- Place in the product: a scissor lift in a driverless carrier. This bracket hangs from a rail carriage under the lift plate and holds the sliding upper end of one scissor link.
- Datum: middle of the carriage's mounting face; z away from it, x along the rail.
- Carriage face: 50.5 × 44 mm, with four M5 threads, 6.5 deep, at 36 mm along and 32 across.
- Link: 12 mm thick, end radius 16 mm, on a 16 mm hardened pin that lies crosswise at z 22. The link leans between 30° and 58° from the rail.
- The same pin runs on through a second bracket 124 mm away.
- Load: up to 7.2 kN toward the carriage, with the lift up and its load off centre.
- Needed yearly: 400.

A fork that sits squarely on the carriage is easiest to mill from a sawn block, so I take 50 × 44 × 39 mm of 6061-T6. It keeps to the carriage's width.

A 13 mm slot takes the 12 mm link. It ends 18 mm from the pin's axis, which clears the 16 mm eye by 2 mm and leaves a 4 mm floor that ties the cheeks together. The cheeks give the pin 31 mm of bearing length: 7,200/(16 × 31) = 14.5 MPa, low for aluminium. Beyond the bore 9 mm of metal remains.

The load presses the block onto the carriage, so four M5 screws only have to hold it there. Their heads sink in 9.5 mm counterbores to 15 mm above the face. M5 × 20 screws then reach 5 mm into the 6.5 mm threads, and the heads stay clear of the link.

The part in FreeCAD (millimetres):

```python
"""Slider clevis."""

import FreeCAD as App
import Part
from FreeCAD import Vector

Y = Vector(0, 1, 0)
Z = Vector(0, 0, 1)
SIDES = (-1, 1)  # left, right
CLEAR = {3: 3.4, 4: 4.5, 5: 5.5, 6: 6.6, 8: 9}
COUNTERBORE = {5: 9.5, 6: 11}
LEAD_IN = 0.5


def grid(length, width, x=0, y=0):
    return [(x + i * length / 2, y + j * width / 2) for i in SIDES for j in SIDES]


LINK_L = 172
PIN_D = 16
FORK_GAP = 13
CARRIAGE_HOLES = grid(36, 32)
SLIDER_PIVOT = 22
CLEVIS_L = 50
CLEVIS_W = 44
CLEVIS_OVER = 17
CLEVIS_UNDER = 18
CLEVIS_SEAT = 15


def bore(d, length):
    """A bore up from z = 0, with a lead-in at each mouth."""
    r = d / 2
    hole = Part.makeCylinder(r, length - 2 * LEAD_IN, Vector(0, 0, LEAD_IN))
    return hole.multiFuse([
        Part.makeCone(r + LEAD_IN, r, LEAD_IN),
        Part.makeCone(r, r + LEAD_IN, LEAD_IN, Vector(0, 0, length - LEAD_IN)),
    ])


pivot = SLIDER_PIVOT
top = pivot + CLEVIS_OVER

block = Part.makeBox(CLEVIS_L, CLEVIS_W, top, Vector(-CLEVIS_L / 2, -CLEVIS_W / 2, 0))
block = block.cut(Part.makeBox(CLEVIS_L, FORK_GAP, LINK_L, Vector(-CLEVIS_L / 2, -FORK_GAP / 2, pivot - CLEVIS_UNDER)))

for x, y in CARRIAGE_HOLES:
    block = block.cut(Part.makeCylinder(CLEAR[5] / 2, top, Vector(x, y, 0)))
    block = block.cut(Part.makeCylinder(COUNTERBORE[5] / 2, top - CLEVIS_SEAT, Vector(x, y, CLEVIS_SEAT)))

pin_bore = bore(PIN_D, CLEVIS_W)
pin_bore.Placement = App.Placement(Vector(0, -CLEVIS_W / 2, pivot), App.Rotation(Z, Y))
block = block.cut(pin_bore)

result = block
Part.show(result)
```
